A flat diesel tank lies inside a closed outer basin under a generator set. Its top, bottom and sides are two folded shells that form a long box with open ends. This part closes an end.

- Fit a box 2,290 mm wide and 530 mm high outside, of 5 mm steel.
- Be fitted and sealed from outside, since nobody can reach the inside once the box is shut.
- Hold diesel (0.845 kg/L). If the tank is overfilled, fuel stands in the fill pipe 900 mm above the tank's inner floor.
- Need no help from inside: the nearest baffle is over 300 mm away.
- Bulge included, stay within 29 mm of the shells' edge at the rear, where the basin wall stands, and within 19 mm at the front, where a leak float hangs.
- Serve at either end of the tank. That makes 600 a year.

An overfilled tank is the worst load: 845 x 9.81 x 0.90 = 7.5 kPa at the floor. I take that pressure over the whole height, which is on the safe side.

A strip of plate spanning the 520 mm between floor and top then sees 0.0075 x 520² / 8 = 254 N mm per mm. In 5 mm plate that is 6 x 254 / 5² = 61 MPa, well under the 235 MPa yield of S235. The plate bows about 3 mm, so with its own thickness it takes 8 mm of the 19 mm free at the leak float. It needs no ribs or folds.

The plate is 2,290 x 530 mm, the full outside size of the box, so it lies against the shells' edges and does not slip between them. The whole seam can then be welded from outside. With no holes and four like corners, rounded to 3 mm, the same flat laser-cut piece fits both ends either way up.

CAD program (CadQuery, mm):

```python
"""Inner tank end."""

import cadquery as cq

TUBE = 25
BASIN_T, DECK_T, DECK_Z = 5, 5, 615
INNER_Y = 1145
INNER_T = 5
INNER_Z = 2 * TUBE + BASIN_T
INNER_TOP = DECK_Z - DECK_T - TUBE
INNER_H = INNER_TOP - INNER_Z

end = (
    cq.Workplane("XY")
    .box(INNER_T, 2 * INNER_Y, INNER_H, centered=(False, True, False))
    .edges("|X")
    .fillet(3)
)

result = end
```
